The whole submersible hangs from one upright eye plate, welded to the middle of a cross beam. These ribs stay the eye when the line swings, two on each side of it.

Datum: the centre of the beam's top face.
- Beam: solid steel, 100 × 100 mm, 900 mm long between its welded ends.
- Eye: 38.1 mm thick, 100 mm wide at its root along the boat, pin centre 215 mm up. Its faces look along the beam.
- Load at the pin: 240 kN, 15 degrees off plumb along the beam.
- The two ribs of a side stand 59 mm apart, centre to centre.
- A deck sheet lies 60 mm above the datum. Its slot for the eye reaches 150 mm each way along the beam; only there may anything stand taller.
- Welded on, then painted with the frame; under seawater on every dive.
- Eight a year.

The line pulls 62 kN sideways at 215 mm, or 13.4 kN m. The eye's root alone would bend at about 550 MPa, beyond the yield of ordinary structural steel, so the ribs must take that moment into the beam.

Each is cut from 19.05 mm S355 plate, which welds to eye and beam alike. It stands 120 mm high against the eye and falls to 55 mm at 130 mm out. That point lies 149 mm from the datum, so the rib ducks under the deck sheet just inside the end of the slot.

From there it runs on to 420 mm, tapering to 25 mm, and deepens the beam as well. The worst place is the knee: 134 kN × 0.30 m = 40 kN m over 210,000 mm³ gives about 190 MPa. Farther out the moment falls faster than the section does.

The model, in FreeCAD:

```python
"""Eye rib. Four of them stay the eye against a swinging line and deepen the lifting beam: 190 MPa at 2 g and 15 degrees.
x runs out along the beam from the eye's face, which is 19.05 from the datum; y runs up from the beam's top face."""

import FreeCAD as App
import Part
from FreeCAD import Vector

T19 = 19.05

posts = [(0, 0), (420, 0), (420, 25), (130, 55), (25, 120), (0, 120)]
outline = Part.Face(Part.makePolygon([Vector(x, y, 0) for x, y in posts + posts[:1]]))
thickness = T19

piece = outline.extrude(Vector(0, 0, thickness))

result = piece
Part.show(result)
```
